A spring balancer on a robot arm is a steel tube, 190 mm outside and 178 mm inside, whose upper end is closed by a removable head; this part gives the tube's end something to fasten the head to. Taking the tube's axis as datum, the head has four 13.5 mm clearance holes at the corners of a 164 mm square, and a piston with a 177.8 mm guide ring must pass in from above. The springs pull the head and tube apart with up to 14.4 kN, the robot arm's flank lies 110 mm from the axis on one side, and 300 are needed a year.

The piston sets the opening: 178 mm, the same as the tube, so that the guide ring meets no step. The head's holes set the corners, and the flank at 110 mm limits the half width.

A 204 mm square fits both. It reaches 102 mm from the axis, leaves a 7 mm ledge round the tube for the weld at the middle of each side, and puts the metal in the corners, where the screws are. Corner radii of 24 mm still leave 18 mm from a screw's axis to the edge.

The plate is laser-cut from 15 mm S235, which welds to the tube without preheating. The guide ring has only (178 - 177.8) / 2 = 0.1 mm a side, which neither a laser cut in 15 mm plate nor a weld can hold. So the opening is cut to 175 mm, and bored to 178 mm in line with the tube once the plate is welded on. Four M12 threads go right through it, so no nuts are needed beside the tube. Each screw carries 14.4 / 4 = 3.6 kN, and 15 mm of thread is 1.25 times its diameter.

The model, in CadQuery:

```python
"""Balancer flange, its opening drawn as bored after welding."""

import cadquery as cq

BALANCER_D = 190
BALANCER_WALL = 6
HEAD_W = 204
HEAD_FLANGE_T = 15
HEAD_PITCH = 164

result = (
    cq.Workplane("XY")
    .rect(HEAD_W, HEAD_W)
    .extrude(HEAD_FLANGE_T)
    .edges("|Z")
    .fillet(24)
    .cut(cq.Workplane("XY").circle(BALANCER_D / 2 - BALANCER_WALL).extrude(HEAD_FLANGE_T))
    .cut(
        cq.Workplane("XY")
        .rarray(HEAD_PITCH, HEAD_PITCH, 2, 2)
        .circle(12 / 2)
        .extrude(HEAD_FLANGE_T)
    )
)
```
